This cover closes the electronics tub of a robotic mower against rain and carries the outer shell, which slides 14 mm rearward as a bumper. In mm: x from the middle, left positive; y rearward from the drive axle; z from the lawn.
- Tub rim, glass-filled nylon: z 152, 304 wide, y −425 to 106. Foam ring 3 high in a 2.2 groove; twelve 4.2 screws 10 outside the rim; 5 mm pegs at (±162, −204), (0, −435), (0, 116).
- Shell: four pegs with 12 mm shoes, at (±176, −330, 168) and (±100, 129, 222) when forward; two springs 14 across, y −372 to −338, x ±60; bump switches at (±22, −350).
- Fenders: 4.2 screws at (±173, −8) and (±173, 22), z 225.
- Height shaft: 19.3 mm at y −204, O-ring 19 x 2.4; its gear reaches z 200.
- Fuse, power switch and charge socket at y −100; vent, cable grommet and shell connector in the roof.
We need 20,000 a year. Keep it cheap.

The cover is large and lightly loaded, and the shell shades it, so moulded ABS with a 3.5 mm wall will do. The roof lies at z 182 and rises to 204 only over the height gear and the controls.

ABS and filled nylon expand differently: 0.00005 × 30 K × 320 mm is about 0.5 mm at the rear peg. The four peg slots therefore point at the height shaft, which keeps its bore centred, and the screw holes are slots too.

Hollow towers carry the shell and the fenders outside the seal, so their openings let no water into the tub.

Four pegs in four close slots would bind. The left slots are 12.4 wide and guide the shell; the right ones are 3 wider. The front slots, 26.1 long, stop it after 14 mm; the rear ones are 3 longer.

Each spring lies on two rails in a trough, and the shell's finger passes between them. All of it opens along one direction, so the mould needs no slides.

The part in CadQuery (millimetres):

```python
"""Inner cover."""

import math
import cadquery as cq

FENDER_SCREWS = [(173, -8), (173, 22)]
FENDER_SEAT_Z = 225
TRAY_WALL = 2.5
TUB_HALF = 152
TUB_Y = (-425, 106)
TUB_R = 40
TUB_WALL = 4
RIM_Z = 150
SEAL_DEEP = 2.2
FLANGE_W = 4.6
EAR_X, EAR_Y = TUB_HALF + 10, (TUB_Y[0] - 10, TUB_Y[1] + 10)
RIM_SCREWS = [*[(s * EAR_X, y) for s in (1, -1) for y in (-375, -235, -95, 48)], *[(x, y) for y in EAR_Y for x in (-38, 38)]]
COVER_Z, COVER_TOP, COVER_WALL, COVER_NOSE = RIM_Z + SEAL_DEEP, 182, 3.5, ((TUB_Y[0], 164), (-388, 182))
COVER_CORNER = ((140, -400, 177), (1, -0.85, 1))  # a point and the normal of the bevel that lets the shell's cheek slide over it
TURRET_HALF, TURRET_Y, TURRET_Z = 85, (-304, -40), 204
GUIDES = [(s * x, y, z) for s in (1, -1) for x, y, z in ((176, -330, 168), (100, 129, 222))]  # where the shell slides on the cover
BUMP_TRAVEL = 14
GUIDE_FLOAT = 1.5
SHOE_D = 12
SHOE_FLANGE = (22, 2)
SPRING_X = 60
SPRING_Y = (-372, -338)
SPRING_D = 14
SPRING_Z, FINGER_WAY, RAIL_W = COVER_TOP + 8, 6.6, 1.8  # a spring lies on two rails, and the shell's finger runs between them, under its lowest wire
SWITCHES, SWITCH_Z, SWITCH_HOLES = [(x, -350) for x in (22, -22)], COVER_TOP + 3, [(-11.1, 5.15), (11.1, -5.15)]  # V3 microswitch
FUSE_AT, POWER_AT, SOCKET_AT, GROMMET_AT, VENT_AT, BULKHEAD_AT = (-42, -100), (0, -100), (42, -100), (0, -374), (-110, -40), (118, 50)
BLADE_Y = -204
MODULE = 1
GEAR_TEETH = 120
PINION_TEETH = 12
GEAR_Z = 188.5
GEAR_W = 6
SCREW_OFF = MODULE * (GEAR_TEETH + PINION_TEETH) / 2
KNOB_SHAFT = 19
DISC_Z = 207.5
DISC_D = 112
DISC_T = 2
RING_SEAT, RING_SEAT_Z, LEAD_IN = (19.3, 23.3), TURRET_Z - 0.6, (1.4, 20)  # for the 19 x 2.4 O-ring, to ISO 3601-2: shaft and bore, floor, length and angle of the lead-ins
PEGS, PEG_D = [(-EAR_X, BLADE_Y), (EAR_X, BLADE_Y), *[(0, y) for y in EAR_Y]], 5  # in slots that point at the knob's axis, they centre the cover on it
SIGNAL_D = 1.4
SHEATH_D = 3.5
GROMMETS = {"Grommet": (12, COVER_WALL, 4, SIGNAL_D), "Tray grommet": (20, TRAY_WALL, 4, SHEATH_D), "Handle grommet": (10, TUB_WALL, 1, SIGNAL_D)}  # hole, wall, ways, their size
CORNER_R, ROOT_R = 2, 1  # radii inside the corner between two walls, and at the root of a tall rib, a boss or a flange
PILOT = {2.9: 2.3, 3.5: 2.7, 4.2: 3.3}  # cored holes for thread-forming screws


def slope(degrees):
    return math.tan(math.radians(degrees))


def copies(shape, spots):
    """The shape, set at each of the spots."""
    return cq.Workplane("XY").pushPoints(spots).eachpoint(lambda spot: shape.moved(spot)).combine()


def post(spots, d, z0, z1, draft=0.0):
    """Round posts or holes, d across at z0, that narrow toward z1."""
    base, way, high = cq.Vector(0, 0, z0), cq.Vector(0, 0, z1 - z0), abs(z1 - z0)
    if draft:
        return copies(cq.Solid.makeCone(d / 2, d / 2 - high * slope(draft), high, base, way), spots)
    return copies(cq.Solid.makeCylinder(d / 2, high, base, way), spots)


def drafted(sketch, z0, z1, draft):
    """The sketch, laid at z0 and drawn to z1; it narrows on the way."""
    plane = cq.Plane((0, 0, z0), (1, 0, 0), (0, 0, z1 - z0))
    return cq.Workplane(plane).placeSketch(sketch).extrude(abs(z1 - z0), taper=draft).val()


def oblong(w, l, r=0):
    sketch = cq.Sketch().rect(w, l)
    return sketch.vertices().fillet(r) if r else sketch


def pad(spots, w, l, z0, z1, draft, r=0):
    """Blocks, ribs or pockets, w by l at z0, that narrow toward z1."""
    return copies(drafted(oblong(w, l, r), z0, z1, draft), spots)


def nearest(body, spot):
    return body.edges(cq.selectors.NearestToPointSelector(spot))


def roots(body, z):
    """The edges along which something stands on, or hangs from, the flat face at height z."""
    return body.newObject([e for face in body.faces("|Z").vals() if abs(face.Center().z - z) < 0.01 for wire in face.innerWires() for e in wire.Edges()])


def sliced(body, spot, out):
    """The body without what lies beyond the plane through the spot."""
    plane = cq.Plane(spot, out.cross(cq.Vector(1, 0, 0)), out)
    return body.cut(cq.Workplane(plane).rect(1000, 1000).extrude(500))


def flip(p):
    return cq.Vector(-p.x, p.y, p.z)


TUB_MID, TUB_LONG = sum(TUB_Y) / 2, TUB_Y[1] - TUB_Y[0]
SCREW_AT = (0, BLADE_Y - SCREW_OFF)


def rim_block(grow, top):
    """The tub's outline at its rim, grown all round, and drawn up to the top."""
    return pad([(0, TUB_MID)], 2 * (TUB_HALF + grow), TUB_LONG + 2 * grow, COVER_Z, top, 2, r=TUB_R + grow)


def ear(x, y):
    """Where a rim screw stands; y of that frame points at the tub."""
    turn = 90 * math.copysign(1, x) if abs(x) > TUB_HALF else 90 + 90 * math.copysign(1, y)
    return cq.Location((x, y, 0), (0, 0, 1), turn)


def cover_form(inset):
    (y0, z0), (y1, z1) = COVER_NOSE
    form = rim_block(-inset, COVER_TOP - inset)
    lean = cq.Vector(0, z0 - z1, y1 - y0).normalized()
    form = sliced(form, cq.Vector(0, y0, z0) - lean * inset, lean)
    form = nearest(form, (0, y1, z1)).fillet(20 - inset)
    form = nearest(form, (0, TUB_Y[1], COVER_TOP)).fillet(CORNER_R + COVER_WALL - inset)  # it runs on all round the roof
    spot, out = cq.Vector(*COVER_CORNER[0]), cq.Vector(*COVER_CORNER[1]).normalized()
    form = sliced(form, spot - out * inset, out)
    form = sliced(form, flip(spot - out * inset), flip(out))
    form = form.union(pad([(0, sum(TURRET_Y) / 2)], 2 * (TURRET_HALF + 1 - inset), TURRET_Y[1] - TURRET_Y[0] + 2 - 2 * inset,
                          COVER_TOP - 5, TURRET_Z - inset, 2, r=16 - inset))
    form = form.faces(">Z").edges().fillet(CORNER_R + COVER_WALL - inset)
    return roots(form, COVER_TOP - inset).fillet(CORNER_R + inset)


def switch_screws():
    return [(x + u, y + v) for x, y in SWITCHES for u, v in SWITCH_HOLES]


def towers():
    """The hollow towers round the cover: their frame, size along and across its wall, and top. Four carry the shell, two the fenders."""
    wide, long = SHOE_FLANGE[0] + 10, SHOE_FLANGE[0] + BUMP_TRAVEL + 10
    (x, first), (_, last) = FENDER_SCREWS
    return [*[(ear(u, v + BUMP_TRAVEL / 2), *((long, wide) if abs(u) > TUB_HALF else (wide, long)), z) for u, v, z in GUIDES],
            *[(ear(s * (x + 2), (first + last) / 2), last - first + 20, 30, FENDER_SEAT_Z) for s in (1, -1)]]


def fender_screws():
    return [(s * x, y) for s in (1, -1) for x, y in FENDER_SCREWS]


def rib_roots(body, ribs, high):
    """The edges where the ribs, which end at the height given, meet the walls and the flange."""
    boxes = [rib.BoundingBox() for rib in ribs.solids().vals()]

    def joins(e):
        c = e.Center()
        if not COVER_Z + 0.5 < c.z < high + 0.01:
            return False
        if c.z > high - 0.5 and e.Length() > 4:  # the free edges along a rib's top
            return False
        return any(b.xmin < c.x < b.xmax and b.ymin < c.y < b.ymax for b in boxes)

    return body.edges().filter(joins)


def cover_outside():
    top = COVER_Z + COVER_WALL
    form = cover_form(0).union(rim_block(FLANGE_W, top))
    form = roots(form, top).fillet(ROOT_R)
    form = form.union(pad([ear(*at) * cq.Location((0, 1, 0)) for at in RIM_SCREWS + PEGS], 13, 18, COVER_Z, top, 2, r=5.5))
    for frame, w, l, z in towers():
        high = min(z, COVER_TOP - 4) - 3
        form = form.union(pad([frame], w, l, COVER_Z, z, 1, r=10))
        form = form.union(pad([frame * cq.Location((0, l / 2 + 3, 0))], w, 28, COVER_Z, top, 2))
        ribs = pad([frame * cq.Location((x, l / 2 + 3, 0)) for x in (9 - w / 2, w / 2 - 9)], 3, 14, COVER_Z, high, 0.7)
        form = form.union(ribs)
        form = rib_roots(form, ribs, high).fillet(ROOT_R)
    form = form.union(post(fender_screws(), 6.6, FENDER_SEAT_Z, FENDER_SEAT_Z + 1.2))
    form = form.union(post([(0, BLADE_Y)], KNOB_SHAFT + 10, TURRET_Z, DISC_Z - 0.5))
    index = cq.Sketch().polygon([(0, -5), (4, 4), (-4, 4), (0, -5)]).vertices().fillet(0.8)
    form = form.union(copies(drafted(index, TURRET_Z, DISC_Z + DISC_T, 2), [(0, BLADE_Y + DISC_D / 2 + 6)]))  # the index that the disc is read by
    form = form.union(post(switch_screws(), 6.4, COVER_TOP, SWITCH_Z))

    long, edge = SPRING_Y[1] - SPRING_Y[0], COVER_TOP + SPRING_D + 1
    rail = SPRING_Z - math.sqrt(SPRING_D ** 2 - FINGER_WAY ** 2) / 2

    def springs(*offsets):
        return [(s * SPRING_X + x, sum(SPRING_Y) / 2 + y) for s in (1, -1) for x, y in offsets]

    return (
        form.union(pad(springs((0, 0)), SPRING_D + 6, long + 5.8, COVER_TOP, edge, 1, r=1))
        .cut(pad(springs((0, -0.15)), SPRING_D + 0.9, long + 0.57, edge, COVER_TOP, 0.5))
        .cut(pad(springs((0, -long / 2 - 1)), FINGER_WAY, 6, edge, COVER_TOP, 0.5))  # the shell's finger passes here
        .union(pad(springs(*[(s * (FINGER_WAY + RAIL_W) / 2, 0) for s in (1, -1)]), RAIL_W, long + 2, COVER_TOP, rail, 1))
    )


def cover_room():
    room = cover_form(COVER_WALL)
    for frame, w, l, z in towers():
        room = room.union(pad([frame], w - 6, l - 6, COVER_Z, z - COVER_WALL, 1, r=7))
    return (
        room.cut(post(fender_screws(), 9, FENDER_SEAT_Z, FENDER_SEAT_Z - 15.5, 1))
        .cut(post(switch_screws(), 6.6, COVER_TOP, COVER_TOP - 8.5, 1))
        .cut(post([SCREW_AT], 10.4, TURRET_Z, GEAR_Z + GEAR_W + 1.2, 1))  # keeps the pinion on its shaft
        .union(post([SCREW_AT], 5.4, GEAR_Z, TURRET_Z - COVER_WALL, 1))
        .cut(pad([(0, y) for y in (-334, -315)], 2 * TUB_HALF - 4, 2.4, COVER_TOP - 1, COVER_TOP - 11, 1))
    )


def cover_windows():
    windows = pad(RIM_SCREWS, 5.2, 6.6, COVER_Z + COVER_WALL, COVER_Z, 1, r=2.5)  # cover and tub shrink and warm differently
    windows = windows.union(pad([ear(*at) for at in PEGS], PEG_D + 0.3, PEG_D + 3, COVER_Z + COVER_WALL, COVER_Z, 1, r=2.4))
    for x, y, z in GUIDES:  # the left slots guide, the front ones stop; elsewhere the shoes float
        windows = windows.union(pad([(x, y + BUMP_TRAVEL / 2)], SHOE_D + 0.4 + 2 * GUIDE_FLOAT * (x < 0),
                                    SHOE_D + BUMP_TRAVEL + 0.08 + 2 * GUIDE_FLOAT * (y > 0), z, z - COVER_WALL, 0.6, r=5.5))
    windows = windows.union(post(fender_screws(), PILOT[4.2], FENDER_SEAT_Z + 1.2, FENDER_SEAT_Z - 13))
    windows = windows.union(post([(0, BLADE_Y)], RING_SEAT[0] + 1, TURRET_Z, TURRET_Z - COVER_WALL, 1))
    (long, angle), seat, mouth = LEAD_IN, RING_SEAT[1] / 2, DISC_Z - 0.5
    ring_seat = (
        cq.Workplane("XZ")
        .polyline([(0, RING_SEAT_Z), (seat, RING_SEAT_Z), (seat, mouth - long), (seat + long * slope(angle), mouth), (0, mouth)])
        .close()
        .revolve(360, (0, 0, 0), (0, 1, 0))
        .translate((0, BLADE_Y, 0))
    )
    windows = windows.union(ring_seat)  # for the O-ring
    for at, d in ((FUSE_AT, 12.3), (POWER_AT, 20.2), (SOCKET_AT, 12.3)):
        windows = windows.union(post([at], d, TURRET_Z, TURRET_Z - COVER_WALL, 0.6))
    for at, d in ((GROMMET_AT, GROMMETS["Grommet"][0]), (VENT_AT, 12.3), (BULKHEAD_AT, 20.3)):
        windows = windows.union(post([at], d, COVER_TOP, COVER_TOP - COVER_WALL, 0.6))
    return windows.union(post(switch_screws(), PILOT[2.9], SWITCH_Z, SWITCH_Z - 9.5))


result = cover_outside().cut(cover_room()).cut(cover_windows())
```
